- Visible upper housing of a window robot, 30,000 a year. Datum: glass z = 0, middle x = y = 0, +y toward the button.
- Stands on a chassis of 264 x 129 mm at z = 32, round a lip 2 mm high and 1.1 mm inside the outline. Six screws come from the glass side through towers of the chassis, at x, y = ±29, 121.3; 51.5, ±20; and -58.4, ±42. The towers end at z = 38, 34.2 and 32 in turn.
- A fan motor, 35 mm across, reaches z = 70 in the middle; the robot may be 85 mm high.
- The fan's air must get out through this part.
- An 18.2 mm square button at y = 65.5; its board's upper face is at z = 62, with screws 15 mm either side along y.
- Above z = 47 a water tank takes the place of the housing, beyond an arc from y = -55.7 in the middle to y = -48.2 at x = ±48.6. The housing's sides run on beside it, outside x = ±49 to 52, as far as y = -79.6. The tank's filler plug, 16.4 mm wide, reaches over the edge to y = -51.3, and a finger must get under its end.
- A 20 mm speaker faces the upper end wall at x = -10.5, z = 42.
- A tongue of the chassis carries the supply socket in the left side, x = -58, at y = 17. It rises to z = 46.2 and is 17.2 mm wide at its top.
- Two 5 mm infrared receivers in 7 mm sleeves at x = 61.2, y = ±32.2, z = 39.3 look along the side toward y = 0, swung 31° outward and tilted 30° toward the glass.
- Mould slides move only square to the opening.

The fan motor sets the height: a shallow dome with its crown at 75 mm and a 2.2 mm wall clears it by about 2.6 mm. I mould it in ABS, with 2° of draft on the outer walls.

Air leaves by six grooves, 2.6 mm wide and 1 mm deep, with a 1 mm slit in each floor. Together the slits open about 300 mm². Ribs under the dome cross them and carry the strips between.

The speaker gets 19 holes of 1.2 mm, formed by a slide in the end wall. The receivers' axes are slanted, and no slide can follow them. So a second slide forms only the undersides of two hoods, which swell out of the waist, and the 7 mm bores are drilled in a jig.

Screw bosses hang from the dome, so no screw shows on its outside. The side bosses are tied to the wall by ribs. The cut for the chassis lip alone would end the two left bosses at z = 34.2, 2.2 mm above their towers, and the screws would pull that side down onto the lip and strain the bosses. So these two run on through the cut, inside the lip, and bear on their towers at z = 32. A lowered rim round the button's opening ends at z = 69.2 and can trap a flange from below.

CAD program (build123d, mm):

```python
"""Cover."""

import math
from functools import cache
from build123d import *

LENGTH, PAD_D, HEIGHT = 292, 144, 75
DISC_Y = (LENGTH - PAD_D) / 2
WALL, THIN, DRAFT, SKIN_DRAFT = 2.2, 2, 0.7, 2
BASE = 20
SEAM = 32
REVEAL = 0.3
LIP = 2
REBATE_Z = SEAM + LIP + 0.2
PLAN = [(14, 131.3, 260), (42, 128.5, 24), (58.6, 92, 100), (64.7, 39.5, 7), (58, 31, 9)]
TANK_END_MORE = 1.5  # the tank's end is so much longer than the button's
CROWN_Y = 11
DOME_ALONG = 735
DOME_ACROSS = 145
DOME_EDGE = 0.8
COVE_X, COVE_Y, COVE_Z, COVE_R, COVE_SWEEP, COVE_LEAN = 60.4, 17, 59.2, 10, 580, 12
GROOVES = [(23.4, 25.4, 41.3, 33.5, -33.5), (30.3, 32, 36.4, 26.5, -26.5), (37.3, 38.6, 31.4, 19, -19)]
GROOVE_W, GROOVE_DEPTH, SLIT_W = 2.6, 1, 1
SLIT_RIB_AT, SLIT_RIB_L, SLIT_RIB_Z = (31, 9), 24, 65.3
BUTTON_Y, BUTTON_W, BUTTON_R, BUTTON_GAP = 65.5, 18.2, 5, 0.25
GRILLE_X, GRILLE_Z, GRILLE_PITCH, GRILLE_HOLE = -10.5, 42, 2.3, 1.2
GRIP_SEAM, GRIP_SEAM_IN, GRIP_TOP = 0.3, 0.5, 102.5
HOOD_AT = (61.2, 32.2, 39.3)
HOOD_SWING = 31
HOOD_DIP = 30
HOOD_BORE = 7
BEZEL_PROUD = 1.6
HOOD_DEPTH = 10
HOOD_SEAT = 8
HOOD_CREST = [(22, 65.8), (26, 65.8), (29, 65.8), (32, 65.8), (35, 65.7), (38, 65.3), (41, 64.7), (44, 63.9), (47, 63)]
HOOD_SECTION = [(49, 0), (47.3, 0.09), (45.9, 0.3), (44.6, 0.59), (42.9, 0.87), (40.3, 1), (37.3, 0.87), (35.3, 0.53), (34.2, 0.2), (32.8, 0)]
WAIST_X = -PLAN[-1][0]
JACK_AT = (17, 37.6)
JACK_NOSE = 4
JACK_FLANGE = 1
NICHE_W, NICHE_R, NICHE_WALL = 14, 5, 1.6  # room for the plug's 12 mm union nut
TANK_Y = -55.7
TANK_CORNER = (48.6, -48.2)
TANK_Z = 47
TANK_GAP = 0.25
TANK_EDGE = [(49.6, -60, 60), (52.2, -79.6, 8), (70, -79.6, 0)]
PLUG_W = 16.4
DISH_Y, DISH_DEPTH = -53.6, 3.6
PILOT = 2.3
BOSS = 6
COVER_SCREWS = [(i * 29, 121.3, 38) for i in (1, -1)] + [(x, j * y, z) for x, y, z in ((51.5, 20, REBATE_Z), (-58.4, 42, SEAM)) for j in (1, -1)]
SPEAKER_D = 20
SPEAKER_Y = 125.7
BOARD_T = 1.6
KEY_BOARD_Z = 60.4
KEY_SCREW_Y = 15
KEY_FLANGE_Z = 68.8
KEY_PLAY = 0.4


def lean(height, angle=DRAFT):
    return abs(height) * math.tan(math.radians(angle))


def polar(r, angle):
    return r * math.cos(math.radians(angle)), r * math.sin(math.radians(angle))


def rounded(corners):
    """A face through (x, y, corner radius)."""
    corners = [(*c, 0)[:3] for c in corners]
    area = sum(a[0] * b[1] - b[0] * a[1] for a, b in zip(corners, corners[1:] + corners[:1]))
    corners = corners if area > 0 else corners[::-1]
    with BuildSketch(mode=Mode.PRIVATE) as s:
        Polygon(*[c[:2] for c in corners], align=None)
        for x, y, r in corners:
            if r:
                fillet(s.vertices().sort_by_distance((x, y, 0))[0], r)
    return s.sketch.face()


def grown(face, by, kind=Kind.ARC):
    return Face(face.outer_wire().offset_2d(by, kind)) if by else face


def drafted(face, root, tip, angle=DRAFT):
    """A plan face as a solid that narrows from z = root to z = tip; with a negative angle it widens."""
    solid = Solid.extrude(face.moved(Location((0, 0, root))), (0, 0, tip - root))
    if angle:
        sides = [f for f in solid.faces() if abs(f.normal_at().Z) < 0.5]
        solid = solid.draft(sides, Plane((0, 0, root), z_dir=(0, 0, tip - root)), angle)
    return solid


def dome_z(x, y):
    return HEIGHT - DOME_ACROSS + math.sqrt(DOME_ACROSS**2 - x**2) - (y - CROWN_Y) ** 2 / (2 * DOME_ALONG)


@cache
def plan(inset=0):
    half = PLAN + [(x, -y - TANK_END_MORE * (y > 100), r) for x, y, r in PLAN[::-1]]
    return grown(rounded(half + [(-x, y, r) for x, y, r in half[::-1]]), -inset, Kind.INTERSECTION)


@cache
def dome(inset=0):
    """All that lies under the doubly curved top."""
    r, half, sections = DOME_ACROSS - inset, 75, []
    for step in (-160, 0, 160):
        top = HEIGHT - inset - step**2 / (2 * (DOME_ALONG - inset))
        edge = top - r + math.sqrt(r**2 - half**2)
        with BuildSketch(Plane.XZ.offset(-CROWN_Y - step)) as s:
            with BuildLine():
                ThreePointArc((-half, edge), (0, top), (half, edge))
                Polyline((half, edge), (half, -10), (-half, -10), (-half, edge))
            make_face()
        sections.append(s.sketch.wire())
    return Solid.make_loft(sections)


@cache
def cove(side, inset=0):
    """The hollow along the right (1) or left (-1) edge of the dome."""
    r, sections = COVE_R + inset, []
    dx, dz = polar(r, COVE_LEAN)
    for step in (-130, 0, 130):
        z = COVE_Z + step**2 / (2 * COVE_SWEEP)
        foot, mid, knee = (side * COVE_X, z - r), (side * (COVE_X - 0.6 * r), z - 0.8 * r), (side * (COVE_X - dx), z - dz)
        with BuildSketch(Plane.XZ.offset(-COVE_Y - step)) as s:
            with BuildLine():
                Polyline(foot, (side * 90, z - r), (side * 90, knee[1] + 25), (knee[0] - side * lean(25, COVE_LEAN), knee[1] + 25), knee)
                ThreePointArc(knee, mid, foot)
            make_face()
        sections.append(s.sketch.wire())
    return Solid.make_loft(sections)


def coves(inset=0):
    return [cove(1, inset), cove(-1, inset)]


def walls(inset, bottom, top):
    """The plan between two heights on one side of the seam, leaning in from it."""
    near, far = sorted((bottom, top), key=lambda z: abs(z - SEAM))
    return drafted(plan(inset + lean(near - SEAM, SKIN_DRAFT)), near, far, SKIN_DRAFT)


@cache
def hull(side=0, top=0, bottom=SEAM):
    """Walls and dome, drawn in by so much at the side and at the top."""
    return (walls(side, bottom, 80) & dome(top)).solid()


@cache
def skin():
    """The cover's outside, with its coves and softened edges."""
    with BuildPart() as p:
        add(hull(0, 0, SEAM + REVEAL))
        add(coves(), mode=Mode.SUBTRACT)
        upright = [f for f in p.faces() if 0 < f.normal_at().Z < 0.1]
        crown = max((f for f in p.faces() if f.normal_at().Z > 0.9), key=lambda f: f.area)
        fillet({*crown.edges(), *(e for f in upright for e in f.edges() if e.bounding_box().min.Z > TANK_Z)}, DOME_EDGE)
    return p.part.solid()


@cache
def tank_plan(gap=0):
    """The tank's share of the plan."""
    side = [(TANK_CORNER[0] - 0.7, -40, 0), *TANK_EDGE, (70, -140, 0)]
    with BuildSketch() as s:
        add(rounded(side + [(-x, y, r) for x, y, r in side[::-1]]))
        r = (TANK_CORNER[0] ** 2 + (TANK_CORNER[1] - TANK_Y) ** 2) / (2 * (TANK_CORNER[1] - TANK_Y))
        with Locations((0, TANK_Y + r)):
            Circle(r, mode=Mode.SUBTRACT)
        fillet(s.vertices().group_by(Axis.Y)[-1], 1)
    return grown(s.sketch.face(), gap)


def slot(a, b, width):
    with BuildSketch() as s:
        SlotCenterPoint(((a[0] + b[0]) / 2, (a[1] + b[1]) / 2), b, width)
    return s.sketch.face()


def oblong(x, y, w, h, r=0):
    return rounded([(x + i * w / 2, y + j * h / 2, r) for i, j in ((-1, -1), (1, -1), (1, 1), (-1, 1))])


def hood_plane(end):
    """The mouth of the hood at the button end (1) or the tank end (-1); its z points out."""
    x, y, z = HOOD_AT
    flat, down = polar(1, HOOD_DIP)
    along, across = polar(flat, HOOD_SWING)
    return Plane((x, end * y, z), x_dir=(along, end * across, 0), z_dir=(across, -end * along, -down))


def groove_axis(x_top, x_end, half, y):
    return x_end + (x_top - x_end) * (y + half) / (2 * half), y


def grille_holes():
    return [(GRILLE_X + GRILLE_PITCH * math.cos(math.radians(30)) * col, GRILLE_Z + GRILLE_PITCH * (k - (4 - abs(col)) / 2)) for col in range(-2, 3) for k in range(5 - abs(col))]


def post(x, y, d, root, tip, angle=DRAFT):
    """A round boss or core pin, d across at its tip."""
    plane = Plane((x, y, root), z_dir=(0, 0, tip - root))
    return Solid.make_cone(d / 2 + lean(tip - root, angle), d / 2, abs(tip - root), plane) if angle else Solid.make_cylinder(d / 2, abs(tip - root), plane)


def pilot(x, y, mouth, end, d=PILOT):
    """The drafted hole for a thread-forming screw."""
    return post(x, y, d + 0.1 - 2 * lean(end - mouth, 0.5), mouth, end, 0.5)


def rib(x, y, w, h, root, tip, turn=0):
    """A drafted block, w x h at its tip, turned about the z axis."""
    more = 2 * lean(tip - root)
    return drafted(oblong(x, y, w + more, h + more), root, tip).rotate(Axis.Z, turn)


def rod_y(x, z, d, y0, y1):
    return Solid.make_cylinder(d / 2, y1 - y0, Plane((x, y0, z), x_dir=(0, 0, -1), z_dir=(0, 1, 0)))


def turned(points, angle=360):
    """An (r, z, corner radius) outline revolved about z."""
    return Solid.revolve(Plane.XZ * rounded(points), angle, Axis.Z)


KEY_SCREWS = [(0, BUTTON_Y + j * KEY_SCREW_Y) for j in (1, -1)]
KEY_BOARD_TOP = KEY_BOARD_Z + BOARD_T
PANEL_X = WAIST_X + JACK_NOSE + JACK_FLANGE + 0.2


def hood(end):
    """The blister that carries a receiver: its mouth looks along the side, tilted toward the glass, and it sinks into the shoulder."""
    sections = []
    for y, crest in HOOD_CREST:
        foot = (plan() & oblong(0, y, 140, 0.01)).bounding_box().max.X - 0.25
        line = [Vector(foot + share * (crest - foot) - lean(z - SEAM, SKIN_DRAFT) * (1 - share), end * y, z) for z, share in HOOD_SECTION]
        back = [line[-1], line[-1] - Vector(1.5, 0), line[0] - Vector(1.5, 0), line[0]]
        sections.append(Wire([Edge.make_spline(line, parameters=list(range(len(line)))), *Wire.make_polygon(back, close=False).edges()]))
    return Solid.make_loft(sections).split(hood_plane(end), Keep.BOTTOM)


def hood_bore(end):
    """Drilled in a jig after moulding, as no slide moves along it; a larger drill's point forms the seat for the sleeve's 7.9 mm head."""
    r, wide = HOOD_BORE / 2, HOOD_SEAT / 2
    return hood_plane(end) * turned([(0, BEZEL_PROUD), (wide, BEZEL_PROUD), (wide, 0), (r, -lean(wide - r, 31)), (r, -HOOD_DEPTH), (0, -HOOD_DEPTH - lean(r, 31))])


def niche(more=0, inner=PANEL_X):
    """The socket's niche, open to the side and toward the glass; with more, the tongue that holds it."""
    (y, z), half = JACK_AT, NICHE_W / 2 + more
    top, wide = z + half, half + lean(z + half - BASE + 1, 1)
    arch = rounded([(y - wide, BASE - 1), (y + wide, BASE - 1), (y + half, top, NICHE_R + more), (y - half, top, NICHE_R + more)])
    return Solid.extrude(Plane.YZ.offset(-80) * arch, (35, 0, 0)) & drafted(oblong(inner - 20, y, 40, 40), z, 60, 0.5) + drafted(oblong(inner - 20, y, 40, 40), z, BASE - 2, -0.5)


def grip_seams():
    """One seam follows each cove in the dome, and two run down the wall from its ends."""
    top = dome(GRIP_SEAM).faces().sort_by(Axis.Z)[-1]
    floors = [(top & cove(side, GRIP_SEAM_IN + GRIP_SEAM)) - cove(side, GRIP_SEAM_IN) for side in (1, -1)]
    along = [Solid.extrude(face, (0, 0, 1)) for floor in floors for face in floor.faces()]
    down = [drafted(oblong(0, y, 140, GRIP_SEAM), SEAM, top, 0) - walls(GRIP_SEAM, SEAM, 80) for y, top in ((GRIP_TOP, 70), (TANK_EDGE[-1][1], TANK_Z + 1))]
    return along + down


def groove_plans(width, ends):
    """The six exhaust grooves, or their slits; ends picks the two y from a row of GROOVES."""
    return [slot(*(groove_axis(side * x_top, side * x_end, half, y) for y in ends(half, *slit)), width) for side in (1, -1) for x_top, x_end, half, *slit in GROOVES]


def slits():
    """Through the wall only: the ribs under them stand."""
    return Compound([drafted(face, 60, 80, 0) for face in groove_plans(SLIT_W, lambda half, *slit: slit)]) - dome(WALL + 0.3)


def grille_pins(outer=135):
    return [rod_y(x, z, GRILLE_HOLE, 127.5, outer) for x, z in grille_holes()]


def socket_notch():
    return niche(NICHE_WALL + TANK_GAP)


def tank_opening(bottom=TANK_Z):
    return drafted(tank_plan(-lean(TANK_Z - bottom)), bottom, 80, -DRAFT)


def dish(more=0):
    """The finger dish under the end of the tank's filler plug."""
    z, r = dome_z(0, DISH_Y) - DISH_DEPTH, PLUG_W / 2 - 1.2
    return Pos(0, DISH_Y) * turned([(0, z - more), (r + 0.65 * more, z - more, 2.5 + more), (r + 3 + 1.1 * more, z + 7), (0, z + 7)])


def key_plan(more=0):
    return oblong(0, BUTTON_Y, BUTTON_W + 2 * more, BUTTON_W + 2 * more, BUTTON_R + more)


def cover_moulding():
    with BuildPart() as room:
        add(hull(WALL, WALL))
        add(coves(WALL), mode=Mode.SUBTRACT)
        add([post(x, y, BOSS, 75, z, 0.5) for x, y, z in COVER_SCREWS], mode=Mode.SUBTRACT)
        add([rib(math.copysign(abs(x) + 4, x), y, 5, 1.6 if x > 0 else 4.4, 55, REBATE_Z) for x, y, z in COVER_SCREWS if abs(y) < DISC_Y], mode=Mode.SUBTRACT)
        add([rib(x, y + BOSS + 0.5, 1.3, 10, 70, z + 0.3) for x, y, z in COVER_SCREWS if y > DISC_Y], mode=Mode.SUBTRACT)
        add([post(x, y, BOSS, 75, KEY_BOARD_TOP) for x, y in KEY_SCREWS], mode=Mode.SUBTRACT)
        add([drafted(key_plan(1.8), 75, KEY_FLANGE_Z + KEY_PLAY), dish(THIN)], mode=Mode.SUBTRACT)
        # A rib holds the speaker down; others stiffen the dome and carry the strips between the slits
        add(rib(GRILLE_X, SPEAKER_Y + 1.5, 1.1, 9, 70, GRILLE_Z + SPEAKER_D / 2 + 0.1), mode=Mode.SUBTRACT)
        add([rib(0, y, 120, 1.1, 76, dome_z(0, y) - WALL - 3.5) for y in (-40, 92)], mode=Mode.SUBTRACT)
        add([rib(i * SLIT_RIB_AT[0], j * SLIT_RIB_AT[1], SLIT_RIB_L, 1.3, 76, SLIT_RIB_Z) for i in (1, -1) for j in (1, -1)], mode=Mode.SUBTRACT)
    with BuildPart() as p:
        add(skin())
        add([hood(1), hood(-1)])
        add(room.part, mode=Mode.SUBTRACT)
        add(drafted(plan(1), SEAM, REBATE_Z, SKIN_DRAFT), mode=Mode.SUBTRACT)
        # The left bosses run on through the lip's cut, down to their lower towers
        add([post(x, y, BOSS, REBATE_Z, z, 0.5) for x, y, z in COVER_SCREWS if z < REBATE_Z])
        add([tank_opening(), socket_notch()], mode=Mode.SUBTRACT)
        add(grip_seams(), mode=Mode.SUBTRACT)
        add([dish(), drafted(key_plan(BUTTON_GAP + lean(5)), KEY_FLANGE_Z - 1, 76)], mode=Mode.SUBTRACT)
        # Exhaust: six grooves, each with a slit in its floor
        grooves = groove_plans(GROOVE_W, lambda half, *slit: (half - GROOVE_W / 2, GROOVE_W / 2 - half))
        add(Compound([drafted(face, 60, 80, 0) for face in grooves]) - dome(GROOVE_DEPTH), mode=Mode.SUBTRACT)
        add(slits(), mode=Mode.SUBTRACT)
        add(grille_pins(), mode=Mode.SUBTRACT)
        add([pilot(x, y, z, z + 12) for x, y, z in COVER_SCREWS], mode=Mode.SUBTRACT)
        add([pilot(x, y, KEY_BOARD_TOP, dome_z(x, y) - 2) for x, y in KEY_SCREWS], mode=Mode.SUBTRACT)
    return p.part


with BuildPart() as p:
    add(cover_moulding())
    add([hood_bore(1), hood_bore(-1)], mode=Mode.SUBTRACT)

result = p.part
```
